We need the finger latch for the filter lid of a pool robot, one per machine, 20,000 a year. It hangs on the lid and hooks into the body.

Datum is its pivot axis: two 4 mm steel pins at x ±28, each in a fork 10.4 wide. The forks' base plates start 8.5 forward, with their underside 2.5 below the axis; use them as the closed stop. The body's wall stands 1 forward of the axis and is 3.4 thick; its top is 11 below the axis. It has windows 13 wide and 6 high at x ±28, with their top edge 15 below the axis. A coil spring, 3.5 inside, lies in the middle, 4.2 above the axis, seated 10 forward, and pushes back. The lid's notch is 96 wide and ends 8.5 above the axis; below is a finger pocket. The outer skin leans 5 degrees.

It may turn 12 degrees. With the machine upside down and full it holds 23 N. Chlorinated water, wet fingers.

The latch slides on steel pins and on the window's edge in water without grease, so it is acetal. Take a copolymer: the chlorine in pool water slowly cracks acetal under stress, homopolymer soonest. Moulding gives paddle, hooks and spring peg in one piece.

The paddle is 94 wide and about 29 high, which fills the notch with 1 mm at each side. It is 3.4 thick, leans with the skin and is dished by 1.2 mm for the fingertips.

Behind it stand two pairs of lugs, each lug 3 mm thick. A pair measures 10 across, so the 10.4 fork guides it. The hooks reach 2.1 mm under the windows' edges. Turning 12 degrees on a 15 mm lever moves them 3.1 mm, which frees them. The 23 N is shared by four hooks, about 6 N each. It also works to turn the latch open, since the window's edge bears 1 mm forward of the axis, on a hook face that falls 1 degree toward its tip: 23 N × 1.3 mm = 30 N mm. The spring, on its 4.2 mm lever, needs 7 N to balance that without friction, so order it for 10 N at its closed length of 17.2 mm.

A toe on each lug meets the fork's base plate and sets the closed position. A 3.2 mm peg centres the spring.

The model, in CadQuery:

```python
"""Latch. A dished paddle with two pairs of hooked lugs. The origin is the machine's, y forward and z up; the pivot axis runs along x at y = -180, z = 201 (LATCH)."""

from math import radians, tan
import cadquery as cq

DRAFT = 0.6
SHELL_LEAN = 5
POCKET_HALF = 48
POCKET_BACK = -179
LATCH = (-180, 201)
LATCH_X = 28
CATCH_Z = 186
SPRING_Z = 205.2
PIVOT_REACH = 12
PIVOT_T = 2.5


def pad(w, l, r):
    return cq.Sketch().rect(w, l).vertices().fillet(r)


LATCH_FACE, LATCH_TOP, LATCH_BOTTOM = -190.6, 207.6, 179

y, z, back = *LATCH, LATCH_FACE + 3.4
high = LATCH_TOP - LATCH_BOTTOM
leaning = cq.Plane((0, LATCH_FACE, LATCH_TOP), (1, 0, 0), (0, -1, tan(radians(SHELL_LEAN))))
toe, wall = y + PIVOT_REACH - 2.2, POCKET_BACK - 0.4

paddle = (
    cq.Workplane(leaning)
    .workplane(offset=-3.4)
    .center(0, -high / 2)
    .placeSketch(pad(2 * POCKET_HALF - 2, high, 6))
    .extrude(3.4, taper=3)
)
dish = (
    cq.Workplane(leaning)
    .center(0, -high / 2)
    .placeSketch(pad(2 * POCKET_HALF - 11, high - 8, 4))
    .extrude(-1.2, taper=50)
)

lug = (
    cq.Workplane("YZ")
    .polyline([
        (back - 1, z + 4), (y + 1.5, z + 3.8), (y + 4, z + 0.5), (y + 4.2, z - PIVOT_T - 0.03),
        (toe, z - PIVOT_T - 0.08), (toe, z - 6), (wall, z - 8), (wall, CATCH_Z - 0.45),
        (wall + 2.5, CATCH_Z - 0.5), (wall + 2.5, CATCH_Z - 1.7), (wall - 1.5, CATCH_Z - 5), (back - 3, CATCH_Z - 5.2),
    ])
    .close()
    .extrude(1.5, both=True)
    .edges(cq.selectors.BoxSelector((-1, y + 1, z), (1, y + 5, z + 4)))
    .fillet(2)
)
# The lugs get thinner away from the paddle
lug = lug.intersect(
    cq.Workplane("ZX", origin=(0, back - 3, 192.5)).rect(45, 3).extrude(-165 - (back - 3), taper=DRAFT)
)

latch = paddle.cut(dish)
for x in (LATCH_X - 3.5, LATCH_X + 3.5):
    latch = latch.union(lug.translate((x, 0, 0))).union(lug.translate((-x, 0, 0)))

spring_peg = cq.Workplane("ZX", origin=(0, back - 1, SPRING_Z)).circle(3.2 / 2).extrude(4, taper=DRAFT)
pivot = cq.Workplane("YZ", origin=(0, *LATCH)).circle(4.2 / 2).extrude(40, both=True)

result = latch.union(spring_peg).cut(pivot)
```
